Between the skirt and the body of a round hospital robot runs a ring that carries distance sensors. Please design that ring.

Datum: the robot's axis at floor level; bearings run from the front toward the left.

- Below, it is bonded inside the skirt's top edge: inside radius 267.0 at height 85, 267.6 at height 97.
- Above, the body shell's lower edge hangs over it from height 137, with an inside radius of 267. The shell comes off for service and the ring stays.
- Inside, a steel plate of radius 262 lies at heights 95 to 100. Near bearings 90 and 270° a sheet bracket stands on it, up to height 189; the brackets' edges reach a radius of 264.5.
- Six ultrasonic rangers, 18 mm in diameter with a 21 mm flange, look out at height 117, at bearings 15, 50, 160, 200, 310 and 345°.
- A 22 mm panel device with a hand lever sits at 170°, at the same height.

It sees disinfectant wipes and light knocks. Yearly need: 400.

The ring curves one way only, so it can be made from flat sheet. I rout a strip of 2 mm ABS V0 with all its holes, as a laser would char it and give off toxic fumes, bend it hot round a form and butt the ends at the rear with a 0.3 mm gap.

The outside radius is 266.8. That leaves 0.2 mm to skirt and shell at their tightest, and from the inside 2.8 mm to the steel plate but only 0.3 to the brackets on it. A 3 mm sheet would run 0.7 into the brackets.

The strip is 62 mm high, from 85 to 147. It laps 12 mm into the skirt for the bond and 10 mm behind the shell, so no slit shows, yet the shell lifts away freely.

The rangers get 18.4 mm holes, covered by their flanges, and the lever a standard 22.5 mm one. Between the lever's hole and the ranger at 160° about 26 mm of strip remains.

The part in build123d (millimetres):

```python
"""Sensor band. z = 0 is its lower edge, 85 above the floor; the front is -x and the left side -y."""

import math
from build123d import *

def sin(degrees):
    return math.sin(math.radians(degrees))


def cos(degrees):
    return math.cos(math.radians(degrees))


def tan(degrees):
    return math.tan(math.radians(degrees))


def polar(reach, bearing):
    return (-reach * cos(bearing), -reach * sin(bearing))


PANEL_HOLE = 22.5  # IEC 60947-5-1 hole for 22 mm panel devices
RELEASE_BEARING = 170  # the device with the hand lever sits in this ring, which stays when the shell comes off
BAND_R, BAND_T, BAND_Z, BAND_H, BUTT = 266.8, 2, 85, 62, 0.3
SONAR_HOLE = 18.4
SONAR_Z = 117
SONAR_BEARINGS = (15, 50, 160, 200, 310, 345)


def outline(points):
    """A face in XY through corners (x, y) or (x, y, radius)."""
    spots, rim = [Vector(*p[:2]) for p in points], []
    for k, corner in enumerate(spots):
        radius = points[k][2] if len(points[k]) > 2 else 0
        back, on = (spots[k - 1] - corner).normalized(), (spots[(k + 1) % len(spots)] - corner).normalized()
        half = back.get_angle(on) / 2
        crest = corner + (back + on).normalized() * (radius / sin(half) - radius) if radius else None
        rim.append((corner + back * (radius / tan(half)), crest, corner + on * (radius / tan(half))))
    edges = []
    for (start, crest, end), (following, _, _) in zip(rim, rim[1:] + rim[:1]):
        edges += [Edge.make_three_point_arc(start, crest, end)] if crest is not None else []
        edges += [Edge.make_line(end, following)] if (following - end).length > 1e-6 else []
    face = Face(Wire(edges))
    return face if face.normal_at().Z > 0 else -face


def inset(points, depth):
    """The corners of a path, moved to its left by depth."""
    spots = [Vector(*p[:2]) for p in points]
    ways = [(b - a).normalized() for a, b in zip(spots, spots[1:])]
    moved = []
    for point, spot, a, b in zip(points, spots, ways[:1] + ways, ways + ways[-1:]):
        spot += Vector(-(a + b).Y, (a + b).X) * (depth / (1 + a.dot(b)))
        moved.append((spot.X, spot.Y, point[2] - math.copysign(1, a.cross(b).Z) * depth if len(point) > 2 else 0))
    return moved


def section(points, depth=0):
    """The half section of a turned shape from its (r, z) corners; with depth, of what lies that far inside it."""
    return Plane.XZ * outline(inset(points, depth) if depth else points)


def ring(bore, outside, low, high):
    return section([(bore / 2, low), (outside / 2, low), (outside / 2, high), (bore / 2, high)])


def facing(bearing, reach=0, z=0, rise=0):
    """A plane that looks outward at a bearing, and upward by rise, with its x level."""
    way = Vector(*polar(1, bearing))
    return Plane(way * reach + Vector(0, 0, z), x_dir=Vector(0, 0, 1).cross(way), z_dir=way * cos(rise) + Vector(0, 0, sin(rise)))


def holes(diameter, spots=((0, 0),), on=Plane.XY, depth=None):
    """Holes at spots of a plane or place: through, or to depth on both sides of it."""
    with Locations(on), Locations(*spots):
        Hole(diameter / 2, depth)


def hoop(radius, thickness, height):
    """A strip bent round and butted at the rear."""
    gap = math.degrees(BUTT / radius)
    with BuildPart() as band:
        revolve(Rot(0, 0, gap / 2) * ring(2 * (radius - thickness), 2 * radius, 0, height), Axis.Z, 360 - gap)
    return band.part


with BuildPart() as band:
    add(hoop(BAND_R, BAND_T, BAND_H))
    with Locations(*(facing(bearing, BAND_R, SONAR_Z - BAND_Z) for bearing in SONAR_BEARINGS)):
        Hole(SONAR_HOLE / 2, 2 * BAND_T)
    holes(PANEL_HOLE, on=facing(RELEASE_BEARING, BAND_R, SONAR_Z - BAND_Z), depth=2 * BAND_T)

result = band.part
```
